Waste tape and cut lead ends fall into two long bins hung on the front of a machine. This part is the front and the floor of one bin. Measure depth forward from the machine's frame and height from the ground.

- The bin's back is a flat sheet, 1,074 mm wide. Its rear face stands 3 mm in front of the frame, and it rises from 91 to 534 mm.
- Two end sheets, 195 mm deep, close the sides between back and front.
- A brace 55 mm wide crosses the bin at mid-length, with its top face at 533 mm.
- Screws of the machine's feet reach up to 78 mm under the bin.
- Contents: up to 15 kg of scrap, spread over the floor.
- Operators lift the bin out by hand and reach into it.
- The press brake takes 1,250 mm. 48 a year.

One folded sheet makes both front and floor, so no seam runs along the lower front edge where sharp lead ends collect. It is 1 mm DC01, laser-cut and bent three-sided over its 1,074 mm length, which the brake can take. The back, ends and brace are welded to it before coating.

The floor's underside is at 90 mm, 12 mm clear of the foot screws. It runs back 197 mm from the front wall to the plane of the back sheet's rear face, so the back stands on it. The front wall is 444 mm high.

With 15 kg spread over it, a 195 mm wide floor strip sees about 20 MPa and sags under 1 mm, so thicker sheet would only make the bin heavier to lift.

The top edge turns inward by 12 mm. This stiffens the long rim, gives hands a folded edge on the outside, and covers the front end of the brace, whose top lies directly under it.

The lip's inner edge lies just where fingers curl under the rim to lift the bin or reach past it. A bare laser cut, 1 mm thick with sharp corners, would not be safe there. Before the sheet is bent, both corners of this edge are therefore deburred and rounded to a radius of at least 0.3 mm over the full 1,074 mm; the program draws them at 0.3 mm.

CAD program (build123d, mm):

```python
"""Bin front."""

from build123d import *

HEADS = 10
HEAD_PITCH = 54
MODULE = HEADS * HEAD_PITCH
SKIN = 1
BIN_Z = (90, 534)
BIN_DEEP = 200
BIN_GAP = 3
LIP_EDGE_R = 0.3  # at least; deburred and rounded before the sheet is bent


def side(x):
    """Sketch plane with y and z; it extrudes to the right."""
    return Plane.YZ.offset(x)


def outline(points, radius=0):
    """A closed polygon with its corners rounded."""
    with BuildSketch(mode=Mode.PRIVATE) as sketch:
        with BuildLine():
            Polyline(*points, close=True)
        make_face()
        if radius:
            fillet(sketch.vertices(), radius)
    return sketch.sketch


def folded(points, t, radius=None):
    """Section of a folded sheet: one face follows the points, and the metal lies to their left."""
    radius = radius or t
    path = [Vector(*p) for p in points]
    ways = [(b - a).normalized() for a, b in zip(path, path[1:])]
    lefts = [Vector(-w.Y, w.X) for w in ways]
    other = [p + (a + b) * (t / (1 + a.dot(b))) for p, a, b in zip(path, lefts[:1] + lefts, lefts + lefts[-1:])]
    with BuildSketch(mode=Mode.PRIVATE) as sketch:
        add(outline([(p.X, p.Y) for p in path + other[::-1]]))
        for k in range(1, len(path) - 1):
            turns_left = ways[k - 1].cross(ways[k]).Z > 0
            for corner, outer in ((path[k], turns_left), (other[k], not turns_left)):
                fillet(sketch.vertices().sort_by_distance(corner)[0], radius + t * outer)
    return sketch.sketch


def plate(plane, sketch, t, mode=Mode.ADD):
    extrude(plane * sketch, t, dir=plane.z_dir, mode=mode)


def inset(span, by):
    return span[0] + by, span[1] - by


STUD_NECK = (10, 2, 3.4)
BIN_X, BIN_BACK = inset((0, 2 * MODULE), BIN_GAP), -SKIN - STUD_NECK[1]

with BuildPart() as part:
    plate(side(BIN_X[0]), folded([(12 - BIN_DEEP, BIN_Z[1]), (-BIN_DEEP, BIN_Z[1]), (-BIN_DEEP, BIN_Z[0]), (BIN_BACK, BIN_Z[0])], SKIN), BIN_X[1] - BIN_X[0])
    # Both corners of the lip's inner edge, where fingers curl under the rim
    fillet(part.edges().filter_by(Axis.X).group_by(Axis.Y)[-2], LIP_EDGE_R)

result = part.part
```
